Small rollers carry a gripper's jaw along a fixed rail, and this is the rail. It lies in an aluminium channel wall, in a straight seat 4.8 mm wide and 0.9 mm deep that is open at its outer end. Taking the wall's face and the seat's centre line as datum, two 90° flanks must meet 2.3 mm above the wall; the roller cage leaves room up to 2.49 mm. Rollers 1.5 mm in diameter and 2 mm long touch each flank from 0.32 to 1.73 mm off the centre line, and run between 5.8 and 23.4 mm from the gripper's middle. A stop pin 2 mm in diameter stands at 29.4 mm, its near side at 28.4 mm, and the opposite jaw's rail begins at the middle. One roller may press with 180 N, and a side force of 200 N acts along the wall. Side play in the seat may not exceed 0.01 mm. The yearly need is 8,000.

A 180 N line contact on a 1.5 mm roller means about 2,100 MPa, so the flanks must be fully hard. O1 tool steel is milled soft, hardened through, then ground on back, sides and flanks, and blackened against rust.

The back is flat and the sides are parallel, 4.79 mm apart nominally. The seat's own width scatters by more than the play allowed, so rails are picked by width for a push fit. The seat's ledges, not friction, then take the side force.

The flanks stop at a flat 0.6 mm wide, 2.0 mm above the wall. A sharp hardened crest would chip, and the rollers start just outside this flat.

The rail is 28.3 mm long, with 0.05 mm free at each end. The last millimetre at each end tapers by 0.2 mm a side, which helps it into the seat and leads the rollers on.

The part in CadQuery (millimetres):

```python
"""Way. z = 0 is the wall's face, x = 0 the middle of the body."""

import cadquery as cq

WAY_SEAT_W = 4.8
WAY_SUNK = 0.9
WAY_PLAY = 0.01  # at most: a way is picked by its width for a push fit in its seat, whose ledges carry the jaw's loads
WAY_W = WAY_SEAT_W - WAY_PLAY
WAY_APEX, WAY_CREST = 2.3, 2.0  # above the wall: where the flanks would meet, and the flat that is left
WAY_GAP, WAY_LEAD, WAY_LEAD_L = 0.05, 0.2, 1.0  # play and taper at each end of a way
SPRING_PIN_X = 29.4
SPRING_PIN_D = 2.0
WAY_L = SPRING_PIN_X - SPRING_PIN_D / 2 - 2 * WAY_GAP

half = [(WAY_W / 2, -WAY_SUNK), (WAY_W / 2, WAY_APEX - WAY_W / 2), (WAY_APEX - WAY_CREST, WAY_CREST)]

# both ends taper, to enter the seat and to lead the rollers in
sections = []
for x, less in ((0, WAY_LEAD), (WAY_LEAD_L, 0), (WAY_L - WAY_LEAD_L, 0), (WAY_L, WAY_LEAD)):
    points = [(y - less, z) for y, z in half] + [(less - y, z) for y, z in reversed(half)]
    sections.append(cq.Sketch().polygon(points + points[:1]).moved(cq.Location((0, 0, WAY_GAP + x))))

way = cq.Workplane("YZ").placeSketch(*sections).loft(ruled=True)

result = way
```
